Design the clean-water tank of a floor-scrubbing robot: 11 litres, lifted out by one hand, filled at a tap and put back. 1,500 a year.

The datum is the middle of the tank's foot, with x to the robot's left, y rearward, z up. It stands in a tub that leaves 191 × 283 mm at the foot; above z = 55 there is 196 × 290 mm. The lid closes at z = 306, over handle and cap.

Water leaves through an outlet valve with a 32 mm body at x = -37, y = 76, in the floor. The bridge handle has M5 screws 120 mm apart along x, at y = 0, and stands 37 mm over the roof. The push-on cap fits a neck 112 mm across and 14 mm high. A sensor behind the rear wall reads the water through it.

Full, it hangs from the handle with about 125 N, and gets dropped into place. A pump draws from it while the cap is shut.

The volume needs most of the room: 190 × 280 × 260 mm outside with 4 mm walls gives about 12 litres to the roof, so 11 litres leave some air against slopping. With the handle it ends 9 mm below the lid.

A large closed hollow at this volume suits rotomoulding, whose tool is cheap and needs no core. It wants soft shapes: upright corners of R24, edges of R10, and 0.6 degrees of taper both ways from a parting 200 mm up. The taper also guides the foot into the tub. HDPE is tough when dropped, and a capacitive sensor sees through it.

All openings are cut afterwards. The mouth is 94 mm wide and sits over the outlet, so a hand or brush reaches the valve. Two 7 mm holes take blind rivet nuts for the handle, so nobody has to reach in and hold a nut. A 4.5 mm vent in the roof lets air in as the pump draws.

The part in CadQuery (millimetres):

```python
"""Clean tank. With clean = False the program makes the robot's waste tank, which has a spout and a stepped floor."""

import math
import cadquery as cq

SIDES = (1, -1)  # left, right
FAR = 700
TANK = (190, 280)
TANK_R = 24
TANK_WALL = 4
CLEAN_H = 260
WASTE_H = 284
NECK, SPOUT, NECK_H, NECK_RIM = (112, 70), (56, -98), 14, 9  # across, and y from the tank's middle; only the waste tank has the spout
CHIMNEY = 20
TANK_STEP = (36, 70)
PORT_X = 37
PORT_Y = 76
PIPE_D = 32
HANDLE_Y = 0
HANDLE_SPAN = 120
VENT_Y = -90
RIVET_NUT = (7, 17, 10, 1)  # body across and long, head across and high
CLEAR = {3: 3.4, 4: 4.5, 4.2: 4.5, 5: 5.5, 5.5: 5.8, 6: 6.6}
TANK_PARTING = 200


def tank_height(clean):
    return CLEAN_H if clean else WASTE_H


def tank_necks(clean):
    return [NECK] if clean else [NECK, SPOUT]


def tank_body(deep, clean):
    """The closed tank, that far under its face."""
    (wide, long), tall, (step, slope) = TANK, tank_height(clean), TANK_STEP
    waist = cq.Sketch().rect(wide - 2 * deep, long - 2 * deep).vertices().fillet(TANK_R - deep)
    parting = cq.Workplane("XY", origin=(0, 0, TANK_PARTING))
    upper = parting.placeSketch(waist).extrude(tall - deep - TANK_PARTING, taper=0.6)
    lower = parting.placeSketch(waist).extrude(deep - TANK_PARTING, taper=0.6)
    tank = cq.Workplane(obj=upper.val()).union(lower)

    if not clean:
        foot, run = step - deep * math.tan(math.radians(slope / 2)), CHIMNEY / math.tan(math.radians(slope))
        low, high = (foot, deep), (foot + run, CHIMNEY + deep)
        profile = (
            cq.Sketch()
            .polygon([(-FAR, deep), low, high, (FAR, CHIMNEY + deep), (FAR, FAR), (-FAR, FAR), (-FAR, deep)])
            .vertices(cq.selectors.NearestToPointSelector((*low, 0)))
            .fillet(14 - deep)
            .reset()
            .vertices(cq.selectors.NearestToPointSelector((*high, 0)))
            .fillet(8 + deep)
            .reset()
        )
        tank = tank.intersect(cq.Workplane("YZ").placeSketch(profile).extrude(FAR, both=True))

    floor = tank.faces().filter(lambda f: f.normalAt().z < -0.2)
    edges = [edge for face in floor.vals() for edge in face.Edges()]
    rim = [edge for edge in edges if sum(edge.isSame(other) for other in edges) == 1]
    tank = tank.newObject(rim + tank.edges(">Z").vals()).fillet(10 - deep)

    necks = [(d / 2 - deep, y) for d, y in tank_necks(clean)]
    for r, y in necks:
        tank = tank.union(cq.Workplane(obj=cq.Solid.makeCone(r, r - 0.3, NECK_H, cq.Vector(0, y, tall - deep))))
    tank = tank.edges(">Z").fillet(7 - deep)
    if deep:
        tank = (
            tank.edges("%CIRCLE")
            .filter(lambda e: any(abs(e.radius() - r) < 0.01 for r, _ in necks))
            .fillet(deep - 0.1)
        )
    return tank


def tank_ports(clean):
    return [(-PORT_X, PORT_Y, 0)] if clean else [(s * PORT_X, PORT_Y, CHIMNEY) for s in SIDES]


def tank_holes(clean):
    """(x, y, across) for the handle's rivet nuts, and the clean tank's vent."""
    return [(s * HANDLE_SPAN / 2, HANDLE_Y, RIVET_NUT[0]) for s in SIDES] + [(0, VENT_Y, CLEAR[4])] * clean


clean = True

tank = tank_body(0, clean).cut(tank_body(TANK_WALL, clean))
for d, y in tank_necks(clean):
    mouth = cq.Workplane("XY", origin=(0, y, tank_height(clean) + NECK_H - 2 * TANK_WALL))
    tank = tank.cut(mouth.circle(d / 2 - NECK_RIM).extrude(NECK_H))
for port in tank_ports(clean):
    tank = tank.cut(cq.Workplane("XY", origin=port).circle(PIPE_D / 2).extrude(2 * TANK_WALL))
for x, y, d in tank_holes(clean):
    tank = tank.cut(cq.Workplane("XY", origin=(x, y, tank_height(clean))).circle(d / 2).extrude(-2 * TANK_WALL))

result = tank
```
